A levelling rod on a robot arm needs a fixed point on the turntable, and this bracket provides it. Positions are from the waist's axis and the roof's top face.
- The rod turns on a 25 mm pin, 187 mm behind the axis and 92.5 mm up. The pin sits tight in the bracket.
- The roof is a 20 mm steel plate that ends 190 mm behind the axis. A strip 38 mm wide is free on it, beside a hatch.
- The rod runs alongside, over the hatch, its centre line 28 mm from the bracket's face and 25 mm inside the hatch's edge.
- It pulls or pushes with up to 3.2 kN while the arm moves, in any direction from 35° behind upright to level ahead.
- The pin's position sets how level the sack hangs.
- 200 a year.

The pin is almost above the roof's end, so the bracket leans backward and its nose overhangs the roof by 35 mm. A single upright plate, laser-cut and welded along its foot, fits the narrow strip, but a fillet along both sides doesn't. The rod's place leaves 3 mm between plate and hatch, and even a fillet of 3 mm throat is 4.2 mm wide, so the hatch wouldn't lie flat. The foot's edge on that side therefore has an 8 mm bevel at 45°, welded full and dressed flush; the other side has 15 mm for an ordinary fillet.

The load that matters is sideways. The rod runs 28 mm from the face, which is 38 mm from the middle of a 20 mm plate, and 3.2 kN there gives 122 N m. The nose has a 38 mm radius, so 51 mm of steel remains beside the hole; bent across 20 mm, that section sees about 36 MPa. S355 takes it without a gusset.

The foot is 174 mm long, which gives the weld a wide base against the rod's fore-and-aft pull. A reamer follows the hole that it finds, so the laser cuts the 25 mm hole to 21 mm only. After the bracket is welded to the turntable, the hole is bored at its true place on the mill and then reamed, so welding can't shift the pin.

CAD program (CadQuery, mm):

```python
"""Horn, the rod's bracket, drawn lying flat: X runs ahead from the waist's axis and Y up from the roof's top face. The rod and the hatch are on the side of Z = 0."""

from math import acos, atan2, cos, degrees, radians, sin
import cadquery as cq

TABLE_H = 700
SHOULDER_X, SHOULDER_H = 190, 495
REAR_L, REAR_A = 435, 150  # from the arm's shoulder axis to the pin: distance, and angle from level ahead
ROD_BEARING_BORE = 25
WAIST_SEAT = 102  # RV-260CA: allows 12.7 kN m of tilt; 120 kg at full reach, swung and lifted, gives 11
BASE_SEAT = 33
GEAR_PLATE_T = 30
PLATE_T = 25
WALL_H = 410
ROOF_T = 20
HORN_X0, HORN_X1, HORN_HEEL, HORN_TOE, HORN_STEP = -178, -4, 12, 38, 28
HORN_BEVEL = 8  # along the foot on the hatch's side, welded full and dressed flush
LINK_T = 20
NOSE_R = 38


def polar(r, angle):
    return cq.Vector(r * cos(radians(angle)), r * sin(radians(angle)))


J2 = cq.Vector(SHOULDER_X, TABLE_H + SHOULDER_H)
REAR = polar(REAR_L, REAR_A)
WAIST_Z = TABLE_H + BASE_SEAT
GEAR_PLATE_Z = WAIST_Z + WAIST_SEAT
PLATE_Z = GEAR_PLATE_Z + GEAR_PLATE_T
WALL_Z = PLATE_Z + PLATE_T
ROOF_Z = WALL_Z + WALL_H
HORN_PIN = J2 + REAR - cq.Vector(0, ROOF_Z + ROOF_T)


def tangent(point, centre, r, hand):
    """Where a line from the point touches the circle, on its left (1) or right (-1)."""
    way = cq.Vector(*point) - centre
    return centre + polar(r, degrees(atan2(way.y, way.x) - hand * acos(r / way.Length)))


def pin_hole(body, point, lead=0.5):
    """The reamed hole of a rod pin."""
    return (
        body.faces(">Z")
        .workplane(origin=(point.x, point.y, LINK_T))
        .cskHole(ROD_BEARING_BORE, ROD_BEARING_BORE + 2 * lead, 90)
    )


heel, toe = (HORN_X0, HORN_HEEL), (HORN_X1 - HORN_STEP, HORN_TOE)
front = tangent(toe, HORN_PIN, NOSE_R, -1)
back = tangent(heel, HORN_PIN, NOSE_R, 1)
horn = (
    cq.Workplane("XY")
    .moveTo(HORN_X0, 0)
    .lineTo(HORN_X1, 0)
    .lineTo(HORN_X1, HORN_TOE)
    .lineTo(*toe)
    .lineTo(front.x, front.y)
    .threePointArc((HORN_PIN.x, HORN_PIN.y + NOSE_R), (back.x, back.y))
    .lineTo(*heel)
    .close()
    .extrude(LINK_T)
    .edges("<Y and <Z")
    .chamfer(HORN_BEVEL)
)
horn = pin_hole(horn, HORN_PIN)

result = horn
```
